Screw cap for the reagent bottles on an acid machine. Two tubes enter each bottle through a separate plug, which must stand still while the cap is turned. Datum: the bottle's lip, z up.

- Glass neck GL28 to DIN 168: crest 28 mm, root 26 mm, pitch 3 mm, two turns of thread. The neck is free for 35 mm below the lip.
- The plug has a flange 25.7 mm across and 3 mm thick, which lies on the lip, and an 18 mm stem that rises to z 14.
- The cap presses the flange down, finger tight, and must leave the stem free.
- Neighbouring bottles stand 104 mm apart, and gloved fingers must get round the cap.
- Concentrated sulfuric and fuming nitric acid; pressure in the bottle stays under 10 kPa.
- Two a machine, 120 a year.

Fuming nitric acid leaves PTFE as the safe choice, and 120 a year are turned from rod.

The cap works as a union nut. Its inner shoulder sits 3 mm above the lip and bears on the plug's flange, while an 18.3 mm hole lets the stem stay still. The cap reaches 22 mm down the neck and ends level with the stem at z 14, which leaves 11 mm of solid material over the shoulder.

The thread is cut 0.2 mm larger than the bottle's, with a 26.2 mm core, since moulded glass necks vary. A 4.5 mm relief under the shoulder gives the threading tool room to run out, and a cone at the mouth leads the cap on.

The skirt is 38 mm across, so nearly 5 mm of wall stays outside the thread. The head is wider, 42 mm, for a gloved grip.

The part in build123d (millimetres):

```python
"""Acid cap. Its mouth lies on z = 0 and its head is up, so the bottle's lip is at z = 22."""

import math
from build123d import *

ACID_NECK = 28
ACID_NECK_PITCH = 3
ACID_ROOT = 26
NECK_PLAY = 0.2
NECK_FLANK = 30
GROOVE_TIP = 0.4
RUN_OUT = 1.5
CAP_D, CAP_SKIRT_D, CAP_H, CAP_SKIRT_H, CAP_BORE_H = 42, 38, 36, 22, 22
INSERT_T = 3
INSERT_PLAY = 0.3
ACID_INSERT = 18
LOW = (Align.CENTER, Align.CENTER, Align.MIN)
HIGH = (Align.CENTER, Align.CENTER, Align.MAX)


def bore(places, d, depth):
    with Locations(*places):
        Cylinder(d / 2, depth, align=HIGH, mode=Mode.SUBTRACT)


def thread_turn(root, crest, pitch, tip, radius=0):
    """One right-hand turn of a DIN 168 thread, upward from z = 0."""
    foot = root / 2 - NECK_PLAY / 2
    base = tip / 2 + (crest / 2 - foot) * math.tan(math.radians(NECK_FLANK))
    with BuildSketch(Plane.XZ, mode=Mode.PRIVATE) as section:
        Polygon((foot, -base), (crest / 2, -tip / 2), (crest / 2, tip / 2), (foot, base), align=None)
        if radius:
            fillet(section.vertices().group_by(Axis.X)[-1], radius)
    with BuildLine(mode=Mode.PRIVATE):
        path = Helix(pitch, pitch, crest / 2)
    return sweep(section.sketch, path, is_frenet=True, mode=Mode.PRIVATE)


def cap_bore(neck, root, pitch, deep, insert):
    floor, core, relief = deep + INSERT_T, root + NECK_PLAY, neck + 2 * NECK_PLAY
    Cylinder(core / 2, floor, align=LOW, mode=Mode.SUBTRACT)
    Cone(relief / 2, core / 2, (relief - core) / 2, align=LOW, mode=Mode.SUBTRACT)
    bore([(0, 0, floor)], relief, RUN_OUT * pitch)
    Hole((insert + INSERT_PLAY) / 2)
    groove = thread_turn(core, neck + NECK_PLAY, pitch, GROOVE_TIP * pitch)
    for k in range(2, math.ceil(floor / pitch) + 2):
        with Locations((0, 0, floor - k * pitch)):
            add(groove, mode=Mode.SUBTRACT)


with BuildPart() as part:
    Cylinder(CAP_SKIRT_D / 2, CAP_SKIRT_H, align=LOW)
    with Locations((0, 0, CAP_SKIRT_H)):
        Cylinder(CAP_D / 2, CAP_H - CAP_SKIRT_H, align=LOW)
    chamfer([part.edges().sort_by(Axis.Z)[k] for k in (0, -1)], 1)
    cap_bore(ACID_NECK, ACID_ROOT, ACID_NECK_PITCH, CAP_BORE_H, ACID_INSERT)  # GL28

result = part.part
```
